- Job: the left flank of a delivery robot's body. It keeps out rain and knocks and carries small devices.
- Datum: robot's centre at floor level; x right, y forward, z up, in mm.
- The end caps, which it continues flush, have their sides at x −283 and top at z 655, with edge radii of 34 above and 20 below.
- Seams, with 0.5 to stay free on this side: rear at y −325; front from y 328 at z 283, leaning back 4°.
- The mouth over the cargo lid reaches out to x −231. The frames inside reach out to x −255 and up to z 648.
- Fixing: five aluminium blocks, bonded to its inside and screwed to the side frame, so it needs no screw holes. The one at y 0, z 335 is fixed; those at y −310 and 295, z 335 and 520, slide as the panel warms.
- A door strip rises into the lower edge, centred on y 0. With its gap it takes 402 of width at z 283 and 356 at z 297.
- Devices at (y, z): camera neck M16 with a flat on top (270, 570); lamp 84 × 8 (237, 615); two 19 mm necks (112, 579) and (184, 579); speaker (266, 407), sound area about 56 × 62.
- Sun, rain, −20 to +40 °C.
- 1,000 a year.

A panel some 650 mm long, at 1,000 a year, suits thermoforming: one raised tool, then a router. ASA stands sun and rain without paint. The sheet is 3 mm.

The section follows the caps: a flat side, a 34 mm radius, and a roof strip that runs in to x −231. That strip stiffens the upper edge. It would lie along the pull, so the tool is tilted to give it draft. The lower edge curls inward but ends at z 283, well short of level, so it still releases from the tilted tool.

Everything else is routed. The ends stop 0.5 mm short of the seam lines, and the front one leans with its cap. The notch for the door strip has 8 mm corners at its top, which a router can follow. The speaker gets 90 holes of 3 mm at a pitch of 6.5 instead of one opening, so the panel itself guards the cone. The camera's hole keeps a flat at the top, which stops the neck from turning.

CAD program (build123d, mm):

```python
"""Left panel."""

import functools
import math
from build123d import *

ADD, CUT, KEEP = Mode.ADD, Mode.SUBTRACT, Mode.INTERSECT
HALF, LOW, TOP, WALL = 283, 283, 655, 3
TOP_R, LOW_R, CURL = 34, 20, 4       # edge radii; the lower edge stops CURL short of level
SEAM = 0.5
FRONT = dict(seam=328, depth=108, crown=1300, corner=62, lean=4)
REAR = dict(seam=325, depth=109, crown=2200, corner=58, lean=1)
MOUTH_X = 231
NECK_D = 16
NECK_FLAT = 7
SIDE_CAMERA = (270, 570)
GRILLE_AT, GRILLE_COUNT, GRILLE_PITCH, GRILLE_D = (266, 407), (9, 10), 6.5, 3
MARKER_AT, MARKER = (237, 615), (84, 8)
BUTTON_AT = (112, 579)
BLANK_AT = (184, 579)
BUTTON_NECK = 19
DOOR_NOTCH = ((178, 297), (201, 283))


def tan(degrees):
    return math.tan(math.radians(degrees))


def outline(*points):
    """A polygon; a third number rounds that corner."""
    with BuildSketch() as s:
        Polygon(*[p[:2] for p in points], align=None)
        for radius in {p[2] for p in points if len(p) > 2}:
            spots = [Vector(p[:2]) for p in points if p[2:] == (radius,)]
            fillet([v for v in s.vertices() if any((Vector(v) - p).length < 1e-5 for p in spots)], radius)
    return s.sketch


def both_sides(*points):
    """The points of a right half, and their mirror images."""
    return [*points, *[(-p[0], *p[1:]) for p in points[::-1]]]


def oblong(w, h, r=0, at=(0, 0)):
    with BuildSketch() as s:
        with Locations(at):
            RectangleRounded(w, h, r) if r else Rectangle(w, h)
    return s.sketch


def slot(length, width, at=(0, 0), angle=0):
    with BuildSketch() as s:
        with Locations(at):
            SlotOverall(length, width, rotation=angle)
    return s.sketch


def discs(d, points=((0, 0),)):
    with BuildSketch() as s:
        with Locations(*points):
            Circle(d / 2)
    return s.sketch


def neck_hole(at=(0, 0)):
    """For a threaded neck, whose flat lies upward."""
    with BuildSketch() as s:
        add(discs(NECK_D + 0.2, [at]))
        add(oblong(NECK_D, 4, at=(at[0], at[1] + NECK_FLAT + 2.2)), mode=CUT)
        fillet(s.vertices().group_by(Axis.Y)[-1], 3)
    return s.sketch


def pad(axis, sketch, start, end, mode=ADD, taper=0):
    plane = {"x": Plane.YZ.offset(start), "y": Plane.XZ.offset(-start), "z": Plane.XY.offset(start)}[axis]
    way = Vector(*[math.copysign(axis == a, end - start) for a in "xyz"])
    extrude(plane * sketch, abs(end - start), dir=way, taper=taper, mode=mode)


def bore(axis, d, points, start, end):
    pad(axis, discs(d, points), start, end, CUT)


@functools.cache
def wall_section(w):
    """The shell's cross section, w under its outer face."""
    return outline(*both_sides((HALF - w, LOW - CURL + w, LOW_R - w), (HALF - w, TOP - w, TOP_R - w)))


def front_seam(z):
    return FRONT["seam"] - (z - LOW) * tan(FRONT["lean"])


def side_panel_outline():
    (a, high), (b, low) = DOOR_NOTCH
    rear = -REAR["seam"] + SEAM
    return outline((rear, low), (-b, low), (-a, high, 8), (a, high, 8), (b, low), (front_seam(low) - SEAM, low), (front_seam(670) - SEAM, 670), (rear, 670))


def grille_holes():
    (across, high), (y, z) = GRILLE_COUNT, GRILLE_AT
    return [(y + (i - (across - 1) / 2) * GRILLE_PITCH, z + (j - (high - 1) / 2) * GRILLE_PITCH) for j in range(high) for i in range(across)]


side = -1

with BuildPart() as p:
    pad("y", wall_section(0), -340, 340)
    pad("y", wall_section(WALL), -340, 340, CUT)
    pad("x", side_panel_outline(), side * MOUTH_X, side * 300, KEEP)
    through = side * 270, side * 300
    pad("x", neck_hole(SIDE_CAMERA), *through, CUT)
    bore("x", GRILLE_D, grille_holes(), *through)
    pad("x", slot(*MARKER, MARKER_AT), *through, CUT)
    if side < 0:
        bore("x", BUTTON_NECK + 0.2, [BUTTON_AT, BLANK_AT], *through)

result = p.part
```
